A sewer robot's arm turns on this shaft, 40 a year; millimetres count back from its front face. The arm's neck has a 76 bore, 9.5 deep, with M8 screws at 45°, 135° and 270° and an 8 dowel at 90° on a 59.4 circle. Then follow two 45 × 55 × 5 lip seals (11 to 21.5), 35 × 55 × 10 bearings (26 to 36, 68 to 78), an M35 × 1.5 locknut (to 86), a 30-bore oil union (120 to 187) driven by two M5 dog points at 124, a 30-bore gear with an 8 key (187 to 209) and a 25 bush (213 to 225). Four 4 mm hoses and a cable enter by an M25 × 1.5 gland; the hoses leave ahead of the union, and the cable continues to a slip ring with a 3 mm driving pin at 220. The shaft enters seals and bearings from the front. It takes 135 Nm of torque and 300 Nm of bending.

Everything but the neck slides on from behind, so the diameters step down from a 76 mm flange through 45, 35, 32 and 30 to 25 mm. The shaft is turned from 420 stainless, milled, hardened, and ground where bearings and seals run.

An 18 mm bore carries hoses and cable. With it, 135 Nm give 29 MPa in the plain 30 mm tube, and 300 Nm at the front bearing bend the 35 mm section to 77 MPa. That leaves room for two opposite slots, 9 mm wide and 22 long, just behind the locknut, where the hoses come out.

A ramp from 41 to 45 mm opens the seal lips as the shaft enters. The 9.5 mm flange is tapped M8 for the neck, and the bore's mouth is threaded for the gland. The gear has an 8 mm keyseat and a circlip behind it; a cross hole takes the union's dog points. At the rear end a 3.2 mm slot flares to 8 mm, so it finds the slip ring's pin unseen.

The model, in CadQuery:

```python
"""Roll shaft, running back along z. Its front face lies at z = 24, so each z is 24 more than the brief's figure; the brief's 90° is +x."""

import math
import cadquery as cq

SLIP = 0.05
EDGE = 0.5
DOG_D = {5: 3.5, 6: 4}  # ISO 4028
BAY_X = (102, 588)
ROLL_BEARING = (35, 55, 10)
ROLL_BEARING_X = (50, 92)
ROLL_SHOULDER, ROLL_LAND, ROLL_LAND_X = 41, 45, 46  # DIN 3760: a ramp from the bearing's shoulder opens the seals' lips
FLANGE_X, FLANGE_D, SHAFT_BORE, SHAFT_D, JOURNAL_D, SHAFT_END = 24, 76, 18, 30, 25, 248.5
FEED_THREAD = 25
DRIVE_PIN_X = 244
DRIVE_SLOT = (3.2, 5)
DRIVE_MOUTH = (8, 3)
HOSE_SLOT = (112, 134, 9)
UNION_X = (144, 211)
GEAR_X = (211, 233)
ROLL_WALL = (237, 252)
NECK_REAR = 33.5
NECK_SCREW_R = 29.7

UP = (0, 0, 1)
AFT = (1, 0, 0)


def polar(r, angle):
    return r * math.cos(math.radians(angle)), r * math.sin(math.radians(angle))


ROLL_KEY, UNION_COLLAR = (GEAR_X[0] + 1, GEAR_X[1] - 1), 8
JOURNAL_X, JOURNAL = ROLL_WALL[0] - EDGE, JOURNAL_D - 2 * SLIP

# radii of the turned steps, and the smaller chamfers on the low ones
flange, land, bearing, neck = (FLANGE_D - SLIP) / 2, ROLL_LAND / 2, ROLL_BEARING[0] / 2, 16
seat, journal, bore = (SHAFT_D - 0.02) / 2, JOURNAL / 2, SHAFT_BORE / 2
bearing_edge, neck_edge = 0.3 * (bearing - neck), 0.3 * (neck - seat)
bearing_end = BAY_X[0] + 10

part = (
    cq.Workplane("XZ")
    .polyline([
        (bore, FLANGE_X),
        (flange - EDGE, FLANGE_X), (flange, FLANGE_X + EDGE),
        (flange, NECK_REAR - EDGE), (flange - EDGE, NECK_REAR),
        (land, NECK_REAR), (land, ROLL_LAND_X),
        (ROLL_SHOULDER / 2, ROLL_BEARING_X[0]), (bearing, ROLL_BEARING_X[0]),
        (bearing, bearing_end - bearing_edge), (bearing - bearing_edge, bearing_end),
        (neck, bearing_end),
        (neck, UNION_X[0] - neck_edge), (neck - neck_edge, UNION_X[0]),
        (seat, UNION_X[0]),
        (seat, JOURNAL_X - EDGE), (seat - EDGE, JOURNAL_X),
        (journal, JOURNAL_X),
        (journal, SHAFT_END - EDGE), (journal - EDGE, SHAFT_END),
        (bore + EDGE, SHAFT_END), (bore, SHAFT_END - EDGE),
    ])
    .close()
    .revolve(360, (0, 0, 0), (0, 1, 0))
)

# DIN 471
part = part.cut(cq.Workplane("XY", origin=(0, 0, GEAR_X[1])).circle(SHAFT_D / 2).circle(28.6 / 2).extrude(1.6))

# the DIN 6885 keyseat on the +x side
part = part.cut(
    cq.Workplane(cq.Plane((SHAFT_D / 2 - 4, 0, sum(ROLL_KEY) / 2), UP, AFT))
    .slot2D(ROLL_KEY[1] - ROLL_KEY[0], 8)
    .extrude(5)
)

# the drive slot, in line with the gear's key
(width, depth), (mouth, flare) = DRIVE_SLOT, DRIVE_MOUTH
drive_floor = cq.Plane((JOURNAL_D / 2 - depth, 0, SHAFT_END), UP, AFT)
part = part.cut(
    cq.Workplane(drive_floor).slot2D(2 * (SHAFT_END - DRIVE_PIN_X + 1) + width, width).extrude(depth)
)
part = part.cut(
    cq.Workplane(drive_floor)
    .polyline([(-flare, -width / 2), (0, -mouth / 2), (flare, -mouth / 2), (flare, mouth / 2), (0, mouth / 2), (-flare, width / 2)])
    .close()
    .extrude(depth)
)

# two dog points in a cross hole carry the seals' drag: 18 Nm are 60 MPa in them
part = part.cut(
    cq.Workplane("YZ", origin=(0, 0, UNION_X[0] + UNION_COLLAR / 2))
    .circle((DOG_D[5] + 0.1) / 2)
    .extrude(SHAFT_D / 2, both=True)
)

# a gland shuts the bore against the sewer
front = cq.Workplane("XY", origin=(0, 0, FLANGE_X))
part = part.cut(front.circle(FEED_THREAD / 2).extrude(10.5))
part = part.cut(front.circle((FEED_THREAD - 1.5) / 2).extrude(14))

# the oil hoses leave the bore here
start, end, width = HOSE_SLOT
part = part.cut(
    cq.Workplane("XZ", origin=(0, 0, (start + end) / 2))
    .slot2D(end - start, width, 90)
    .extrude(SHAFT_D, both=True)
)

# the neck's screws
part = part.cut(
    front.pushPoints([polar(NECK_SCREW_R, a) for a in (-45, 0, 45, 180)])
    .circle(8 / 2)
    .extrude(NECK_REAR - FLANGE_X)
)

result = part
```
